This hollow cross bar spreads liquid at 3 bar from the middle of a drone's spray lance to a nozzle holder at each end. From the bar's middle, the lance head grips it over 13 mm to each side, in a 16.1 mm bore with adhesive, and feeds it through a 6 mm passage from behind. The nozzle holders have M14 x 1 female threads, 12 mm deep, whose mouths are 46 mm out. Each holder must be turned to its angle before its sealant sets. The nozzle tips are 125 mm out, and a 40 N knock may land on one. The total flow is 2.4 l/min of crop chemical. One bar per aircraft makes 100 a year.

The bar is pipe and structure at once. It starts as drawn 6061 tube, 16 mm outside with a 3 mm wall, and both ends are turned down and threaded M14 x 1.

The thread sets the wall. Over the 10 mm bore it leaves about 1.4 mm at its root; a 2 mm wall would leave only 0.4 mm. A 40 N knock on a nozzle tip puts 3.2 N·m on that root, or about 25 MPa.

At 112 mm long, the bar enters each holder by 10 mm. The ends are turned down over 13 mm and threaded over 11 mm, so the holder can be turned to its angle without meeting a shoulder.

One 6 mm hole at mid-length goes through one wall only and meets the head's passage. The bar is anodised inside and out against the liquid.

The part in CadQuery (millimetres):

```python
"""Nozzle bar, along z. The origin is at one end, so the bar's middle is at z = 56; the hole there faces +y, to the rear."""

import cadquery as cq

BAR_D, BAR_WALL, BAR_L, PASSAGE = 16, 3, 112, 6
BAR_THREAD = 14
BAR_END = 13

bore, crest = BAR_D / 2 - BAR_WALL, BAR_THREAD / 2
end = [(bore, 0), (crest - 0.6, 0), (crest, 0.6), (crest, BAR_END), (BAR_D / 2, BAR_END + 1)]
bar = (
    cq.Workplane("XZ")
    .polyline(end + [(r, BAR_L - z) for r, z in reversed(end)])
    .close()
    .revolve(360, (0, 0, 0), (0, 1, 0))
)
hole = cq.Workplane("XZ", origin=(0, 0, BAR_L / 2)).circle(PASSAGE / 2).extrude(-BAR_D)

result = bar.cut(hole)
```
